- Needed: 800 a year, one in each motor of a spraying drone.
- Job: hold the inner rings of two 626 bearings apart, and carry the force from one to the other while the shaft is pressed through, so that the balls aren't loaded.
- The bearings' facing sides are 11 mm apart, set by a fixed tube between their outer rings. That tube has a bore of 16.5 mm, and itself has 0.05 mm of play on each side in its housing.
- Shaft: 6 mm, with a 0.4 mm chamfer at its tip. It comes in last, when this part can no longer be reached or seen.
- Inner rings: 10.2 mm outside. No other part of the bearings may be touched.
- In use it turns with the shaft at up to about 4100 rpm, clamped with up to 1.5 kN.

A plain bush would do for the clamping. The trouble is assembly: the bush lies loose and hidden, and the shaft must find its bore.

So it has a collar, 16.1 mm across and 2 mm wide, that sits in the fixed tube with 0.2 mm of play on each side. With the tube's own 0.05 mm, the bush can then be no more than 0.25 mm off centre, which the shaft's 0.4 mm chamfer picks up. Once the shaft is in, it centres the bush, and the collar turns free of the tube.

The bore is 6.1 mm. The ends are 9 mm across, so they press on the 10.2 mm inner rings alone. Their area is 34 mm²; 1.5 kN gives 44 MPa, which 6061 bears easily.

The length is 11 mm, faced to match the outer tube. A difference would push inner and outer rings out of line and load the balls. All of it is turned from bar.

The model, in OpenSCAD:

```openscad
// Rotor spacer. Between the inner rings: it takes the force past the balls when the shaft is pressed in.

$fn = 96;

CARRIER_Z = 10;
SHAFT_D = 6;
BEARING_W = 6;
BEARING_TOP = 33;
SHOULDER_D = 16.5;
SPACER_COLLAR = [SHOULDER_D - 0.4, 1, 3];  // diameter, from and to: it centres the inner spacer until the shaft is in
ROTOR_SPACER = [SHAFT_D + 0.1, 9, BEARING_TOP - CARRIER_Z - 2 * BEARING_W];  // bore, outside, length
eps = 0.01;

module spacer() {
    bore = ROTOR_SPACER[0];
    outside = ROTOR_SPACER[1];
    length = ROTOR_SPACER[2];
    d = SPACER_COLLAR[0];
    low = SPACER_COLLAR[1];
    high = SPACER_COLLAR[2];

    difference() {
        union() {
            cylinder(d = outside, h = length);
            translate([0, 0, low])
                cylinder(d = d, h = high - low);
        }
        translate([0, 0, -eps])
            cylinder(d = bore, h = length + 2 * eps);
    }
}

spacer();
```
